The return spring of a brake arm needs something to push against that can't turn on the frame. That's this piece. Datum: pivot axis, with x toward the wheel through a fixed pin at x = 9.

It lies loose on an 11.8 mm tube, between a plastic cover in front and the tube's flared end, 1.6 mm apart. The pin gets fastened into it with a 2.3 mm spigot. An M3 × 5 screw, parallel to x and 10 mm below the pivot, comes in from the side away from the wheel. Its axis lies 2.8 mm in front of the cover's back face. The spring's end rests on the screw's tip at x = -8.3, and the mechanic must be able to back the screw out at least 2.5 mm from there and turn it in by 0.8 mm, no further. Spring torque reaches 950 N·mm. Road salt and water; 300,000 a year.

The torque becomes 950 / 10 = 95 N at the screw and 950 / 9 ≈ 105 N at the pin. That is a job for stamped sheet: S355, 1.5 mm thick, which leaves 0.1 mm of play in the gap. It is zinc plated and blackened.

A ring, 18.8 mm outside with a 12.1 mm hole, turns freely on the tube. An ear carries the pin's 2.4 mm hole, with at least 1.5 mm of metal round it so that it can be punched.

An arm on the other side ends in a tab bent forward over a 1.2 mm radius and tapped M3, three pitches deep. The 2.5 mm tapping hole ends only 0.35 mm from the bend, so it is drilled after bending; punched in the flat, it would be pulled oval. The tab is 6.4 mm wide: 95 × 3.55 / (6.4 × 1.5² / 6) ≈ 140 MPa, against 355 MPa yield.

The tab's faces lie 11 and 12.5 mm from the pivot. The screw can therefore back out 2.7 mm before the spring rests on the tab, and its head seats after 0.8 mm inward.

The model, in CadQuery:

```python
"""Left anchor plate, drawn right-handed with the pin at x = -9, then mirrored to bring it to x = 9.

y runs back along the pivot axis; the cover's back face is at y = 19.
"""

import cadquery as cq

RIGHT, LEFT = 1, -1
CUP_Y = (14.7, 19)
CUP_HOLE = 12.1
ANCHOR_PLATE_T = 1.5
ANCHOR_PLATE_R = 9.4
EAR_R = 2.7
TAB_X, TAB_W, TAB_BEND_R = 11, 6.4, 1.2
PIN_ORBIT = 9
PIN_HOLE = 2.4
SCREW_D = 3
SCREW_DROP = 10
SCREW_Y = 16.2


def across(y):
    """The sketch plane at depth y, square to the pivot axis; its normal points to the front."""
    return cq.Workplane("XZ", origin=(0, y, 0))


def handed(part, side):
    return part if side == RIGHT else part.mirror("YZ")


TAB_ROOT_X, TAB_ROOT_Y = TAB_X - TAB_BEND_R, CUP_Y[1] - TAB_BEND_R


def anchor_plate():
    """The anchor plate up to its bend: a ring, an ear for the pin, and an arm for the tab."""
    top, bottom = TAB_W / 2 - SCREW_DROP, -TAB_W / 2 - SCREW_DROP
    return (
        across(CUP_Y[1])
        .circle(ANCHOR_PLATE_R)
        .extrude(-ANCHOR_PLATE_T)
        .moveTo(-PIN_ORBIT, 0)
        .circle(EAR_R)
        .extrude(-ANCHOR_PLATE_T)
        .polyline([(0, top), (0, 0.5 - ANCHOR_PLATE_R), (TAB_ROOT_X - 2, bottom), (TAB_ROOT_X, bottom), (TAB_ROOT_X, top)])
        .close()
        .extrude(-ANCHOR_PLATE_T)
        .edges("|Y")
        .filter(lambda e: e.Center().x < TAB_ROOT_X - 1 and abs(e.Center().z) > 1)
        .fillet(1)
        .moveTo(0, 0)
        .circle(CUP_HOLE / 2)
        .cutThruAll()
        .moveTo(-PIN_ORBIT, 0)
        .circle(PIN_HOLE / 2)
        .cutThruAll()
    )


side = LEFT

bend_plane = cq.Workplane("XY", origin=(TAB_ROOT_X, TAB_ROOT_Y, -SCREW_DROP))
bend = (
    bend_plane
    .circle(TAB_BEND_R + ANCHOR_PLATE_T)
    .circle(TAB_BEND_R)
    .extrude(TAB_W / 2, both=True)
    .intersect(bend_plane.box(TAB_W, TAB_W, TAB_W, centered=(False, False, True)))
)

tab = (
    cq.Workplane("YZ", origin=(TAB_X, 0, 0))
    .moveTo(TAB_ROOT_Y, TAB_W / 2 - SCREW_DROP)
    .lineTo(SCREW_Y, TAB_W / 2 - SCREW_DROP)
    .threePointArc((SCREW_Y - TAB_W / 2, -SCREW_DROP), (SCREW_Y, -TAB_W / 2 - SCREW_DROP))
    .lineTo(TAB_ROOT_Y, -TAB_W / 2 - SCREW_DROP)
    .close()
    .moveTo(SCREW_Y, -SCREW_DROP)
    .circle(SCREW_D / 2)
    .extrude(ANCHOR_PLATE_T)
)

plate = anchor_plate().union(bend).union(tab)

result = handed(plate, side)
```
